Design the rear panel that carries six cord spools in a 300 mm wide bay of a fibre frame.

Measure x from the bay's middle, to the right seen from the front, and z from mid height.
- Spools are tubes of 70 mm diameter that stand forward 220 mm. Their ends need flat ground. Centres (x, z): (−50, 798.5), (−35, 632.5), (−20, 466.5), (−5, 300.5), (10, 134.5), (−50, −280.5).
- Each spool is held by two 4.8 mm screws from behind, 29.5 mm above and below its centre.
- Each bears up to 50 N of cords, at worst at its tip.
- Post lips behind which the panel is screwed: x ±86 to ±108, M5 threads at x ±96, z ±288.9 and ±866.8, with 0.7 mm of scatter.
- Roof and base walls limit the height to z ±968.
- Keep within 10 mm behind the posts' rear faces.
- Dry room, 1,000 a year.

50 N at the tip of a 220 mm spool twists the panel with 11 N m, and the panel is held only along its two edges. Flat 2 mm sheet would give between them, so it is stiffened across the bay by 23 embossed ribs, each 166 mm long and 3 mm high.

The ribs are 83 mm apart and rise to the rear. Every spool centre lies midway between two of them. About 73 mm of flat sheet is left there, enough for the 70 mm tube and for the screw heads behind it.

The material is DC01, turret-punched with a rib tool and powder coated. There are no folds. The outline, 212 × 1,934 mm, laps each post lip by 20 mm and leaves 1 mm to the roof and base walls.

Spool screws pass through 5.5 mm holes. The eight holes to the posts are 6.6 mm for M5, which takes up the posts' scatter.

The model, in FreeCAD:

```python
"""Right spool panel."""

import FreeCAD as App
import Part
from FreeCAD import Vector

NARROW = 300
HEIGHT = 2000
THICK = 2
M5_CLEAR, M6_CLEAR = 5.5, 6.6
RIM = 32
INSIDE = HEIGHT / 2 - RIM  # from mid height to the sills
LIP_SCREW = 54
U = 44.45
PANEL_W, PANEL_SCREW_Z = 212, [k * U for k in (-19.5, -6.5, 6.5, 19.5)]  # screws from behind, each in the middle of a U
SLAT = 83
SLATS = 23
RIB = (160, 4)
RIB_H = 3
RIB_RISE = 10
PORT_R = 29.5
SPOOLS = [(50 - 15 * k, RIB_RISE + SLAT * (9.5 - 2 * k)) for k in range(5)] + [(50, RIB_RISE - 3.5 * SLAT)]
SIDES = (-1, 1)
Y = Vector(0, 1, 0)


def beads(places, size):
    """Embossed ribs that rise from the face of the sheet."""
    half = (size[0] - size[1]) / 2  # from the middle to the centre of each round end
    top = size[1] / 2
    foot = top + RIB_H
    y0, y1 = THICK, THICK + RIB_H

    section = Part.makePolygon([
        Vector(-half, y0, -foot),
        Vector(-half, y0, foot),
        Vector(-half, y1, top),
        Vector(-half, y1, -top),
        Vector(-half, y0, -foot),
    ])
    middle = Part.Face(section).extrude(Vector(2 * half, 0, 0))

    half_section = Part.makePolygon([
        Vector(half, y0, 0),
        Vector(half, y0, foot),
        Vector(half, y1, top),
        Vector(half, y1, 0),
        Vector(half, y0, 0),
    ])
    end = Part.Face(half_section).revolve(Vector(half, 0, 0), Y, 180)
    other_end = end.rotated(Vector(0, 0, 0), Y, 180)

    bead = middle.multiFuse([end, other_end]).removeSplitter()
    return [bead.translated(Vector(x, 0, z)) for z, x in places]


def holes(places, diameter):
    """Drills through the sheet."""
    return [Part.makeCylinder(diameter / 2, THICK, Vector(x, 0, z), Y) for z, x in places]


# Seats on the back of a narrow rear panel, as (z, x)
PANEL_SEATS = [(z, s * (NARROW / 2 - LIP_SCREW)) for s in SIDES for z in PANEL_SCREW_Z]
SPOOL_SEATS = {hand: [(z + s * PORT_R, hand * x) for x, z in SPOOLS for s in SIDES] for hand in SIDES}
RIBS_Z = [RIB_RISE + SLAT * (k - SLATS // 2) for k in range(SLATS)]
hand = -1

ribs = beads([(z, 0) for z in RIBS_Z], RIB)

panel = Part.makeBox(PANEL_W, THICK, 2 * INSIDE - 2, Vector(-PANEL_W / 2, 0, 1 - INSIDE))
panel = panel.multiFuse(ribs)
panel = panel.cut([rib.translated(Vector(0, -THICK, 0)) for rib in ribs])
panel = panel.cut(holes(PANEL_SEATS, M6_CLEAR) + holes(SPOOL_SEATS[hand], M5_CLEAR))

result = panel.removeSplitter()
Part.show(result)
```
